One of a robot arm's two upper-arm plates is turned by a servo. The other runs on a fixed pivot inside the turret, and this piece holds that pivot.

Positions are (back, up) in mm from the pivot:
1. The pivot is a screw with a 4 mm shoulder and an M3 thread beyond it.
2. Two upright cross plates, 3 thick, have their inner faces at -6.5 and 40.5. Each has a slot 3.2 wide and 12.2 high, centred at -20.5 in the front plate and -17.5 in the rear one.
3. Between them lies the turret's floor, from -1.5 to 36, its top at -21.9. A servo horn on it, from 1.3 to 34.7, rises to -20.4.
4. The horn's screw, at 18 back, is driven from above, 8 to the side of this piece's mid-plane.
5. A stalled servo loads the pivot with 13 N, in any direction in the arm's plane.

Make 300 a year.

The pivot has to be tied to two plates 47 mm apart, with a floor and a horn in the way. I make the support a small bridge in 3 mm acrylic, cut by laser. Being flat and upright, it leaves 6.5 mm beside it for a screwdriver on its way to the horn's screw.

Legs 4.5 and 4 wide go down past the floor's ends, 0.4 clear of each. The arch between them has its underside at -18.2, which is 2.2 above the horn. A tongue 12 high at each end fills the cross plate's slot, so the bridge can't rock.

Round the pivot I leave a boss of 6 mm radius and tap the sheet M3. The screw's shoulder then seats on the face, and no nut is needed.

With 13 N pushing level at the pivot, about 14 above the beam's middle, the beam's 8.2 x 3 section sees 13 x 14 / (3 x 8.2² / 6) = 5.4 MPa.

The model, in build123d:

```python
"""Pivot support. Bridges the floor between the cross plates, and carries the near upper-arm plate.

x runs back and y runs up, as in the brief, but the pivot is at SHOULDER, not at the origin.
"""

from math import cos, radians, sin
from build123d import *

T = 3  # extruded acrylic sheet, 2.85 to 3.15
PLAY = 0.2  # of the bridge between the cross plates, half at each end
TAB_LEAD = 0.5  # lead-in on a tab's corners
TAP_D = 3
CROSS_PLATES = [(-110, 86.5), (-60, 89.5)]
SUPPORT_TAB_H, SUPPORT_LEG, SUPPORT_ARCH, SUPPORT_DECK = 12, 4.5, 88.8, 96
SHOULDER = (-102, 107)
UPPER_ARM_W = 12


def step(point, length, angle):
    return (point[0] + length * cos(radians(angle)), point[1] + length * sin(radians(angle)))


def holes(points, d):
    with BuildSketch(mode=Mode.PRIVATE) as sketch:
        with Locations(*points):
            Circle(d / 2)
    return sketch.sketch


def tabs(points, w, h):
    """Tongues of w x h, with a lead-in at each corner."""
    with BuildSketch(mode=Mode.PRIVATE) as sketch:
        with Locations(*points):
            Rectangle(w, h)
        chamfer(sketch.vertices(), TAB_LEAD)
    return sketch.sketch


(front, front_z), (rear, rear_z) = CROSS_PLATES
front_face, rear_face, low = front + T / 2 + PLAY / 2, rear - T / 2 - PLAY / 2, front_z - SUPPORT_TAB_H / 2
with BuildPart() as support:
    with BuildSketch():
        Polygon((front_face, low), (front_face + SUPPORT_LEG, low), (front_face + SUPPORT_LEG, SUPPORT_ARCH),
                (rear_face - SUPPORT_LEG + 0.5, SUPPORT_ARCH), (rear_face - SUPPORT_LEG + 0.5, low), (rear_face, low),
                (rear_face, SUPPORT_DECK + 1), (SHOULDER[0] + 11, SUPPORT_DECK + 1),
                step(SHOULDER, UPPER_ARM_W / 2, 20), step(SHOULDER, UPPER_ARM_W / 2, 180), (front_face, SUPPORT_DECK), align=None)
        with Locations(SHOULDER):
            Circle(UPPER_ARM_W / 2)
        add(tabs([(front + T / 2, front_z), (rear - T / 2, rear_z)], 2 * T, SUPPORT_TAB_H))
        add(holes([SHOULDER], TAP_D), mode=Mode.SUBTRACT)
    extrude(amount=T)

result = support.part
```
